This upright closes the hinge-side edge of a bale wagon's plank door. Datum: its foot, at the shoulder of the last plank.

- Last plank: 25 mm thick, with a tongue 9 mm thick and 6 mm high toward this part.
- Foot: in a channel 25.4 mm wide inside.
- Top: under the same channel, bent to an arch, whose inner face is 1,134 mm above the datum at the plank and rises 0.126 mm per mm away from it. The arch ends 20 mm from the plank's shoulder, the lower channel 23 mm.
- Hinge straps, 55 mm wide, lie flat across the outer face, centred 198 and 918 mm up. They are bolted to the planks, not here.
- The frame's post stands 55 mm from the plank's shoulder.
- Joined to the channels for good. Wet forage must not get into the door's edge.
- Yearly need: 150.

The plank's tongue would otherwise stick out at the door's edge and catch forage. A short extrusion covers it: 25 mm thick like the planks, so the hinge straps lie flat across both, and 25 mm wide, which leaves 30 mm to the post.

One side has a groove 9.4 mm wide and 7 mm deep, which takes the tongue with a little play. The rest is a closed cell with walls of 2.8 mm, and of 7 mm at the front, stiff for its weight and smooth outside, with its outer corners rounded to 2 mm.

The material is 6063-T6, so it can be welded to the door's aluminium channels and stays bare. The saw cuts the foot square and the top at about 7°, so that it follows the arch; the length is 1,133.6 mm at the plank. It has no holes.

The front wall is thick because the arched channel ends 20 mm from the plank's shoulder. Behind a 2.8 mm wall the cell would reach 22.2 mm, which leaves a slot about 2 mm wide at the top where wet forage gets in. Behind 7 mm it ends at 18 mm, 2 mm inside the channel, for 0.25 kg more. The channel's end is welded right across this part's top without a gap, on the 5 mm of solid metal that stand out beyond it.

The part in OpenSCAD (millimetres):

```openscad
// Door stile.

$fn = 96;

PLANK_T = 25;
PLANK_WALL = 2.8;
WIDE = 200;
NARROW = 100;
TONGUE_T = 9;
TONGUE_H = 6;
PLANK_PLAY = 0.4;
DOOR_Y = 90;
DOOR_Z = 393;
DOOR_END = DOOR_Y + NARROW + 6 * WIDE + NARROW;
DOOR_R = 2625;
DOOR_CENTRE = [1830, -1070];
RIM_T = 2.8;
STILE = 25;
STILE_FRONT = 7;  // the thick front wall ends the cell under the arched channel, which stops at 20
eps = 0.01;

function door_z(y, r) = DOOR_CENTRE[1] + sqrt(pow(r, 2) - pow(y - DOOR_CENTRE[0], 2));

// Length at its rear edge and slope of the mitre of what stands in the sill from y0 to y1.
function under_rim(y0, y1) =
    let (r = DOOR_R - RIM_T - 0.7, z0 = door_z(y0, r), z1 = door_z(y1, r))
    [z0 - DOOR_Z - RIM_T, (z1 - z0) / (y1 - y0)];

module rounded_rectangle(size, r) {
    offset(r = r)
        square([size[0] - 2 * r, size[1] - 2 * r], center = true);
}

// It closes the door's front edge, with a groove for the last tongue.
module stile_section() {
    half = PLANK_T / 2;
    groove = (TONGUE_T + PLANK_PLAY) / 2;
    difference() {
        hull()
            for (side = [-1, 1]) {
                translate([1.5, side * (half - 1.5)])
                    circle(r = 1.5);
                translate([STILE - 2, side * (half - 2)])
                    circle(r = 2);
            }
        translate([-eps, -groove])
            square([TONGUE_H + 1 + eps, 2 * groove]);
        translate([(TONGUE_H + 1 + PLANK_WALL + STILE - STILE_FRONT) / 2, 0])
            rounded_rectangle([STILE - STILE_FRONT - TONGUE_H - 1 - PLANK_WALL, PLANK_T - 2 * PLANK_WALL], 1.5);
    }
}

module stile() {
    mitre = under_rim(DOOR_END, DOOR_END + STILE);
    long = mitre[0];
    slope = mitre[1];
    intersection() {
        linear_extrude(height = long + STILE)
            stile_section();
        rotate([90, 0, 0])
            linear_extrude(height = PLANK_T + 2, center = true)
                polygon([
                    [-1, -1],
                    [STILE + 1, -1],
                    [STILE + 1, long + slope * (STILE + 1)],
                    [-1, long - slope]
                ]);
    }
}

stile();
```
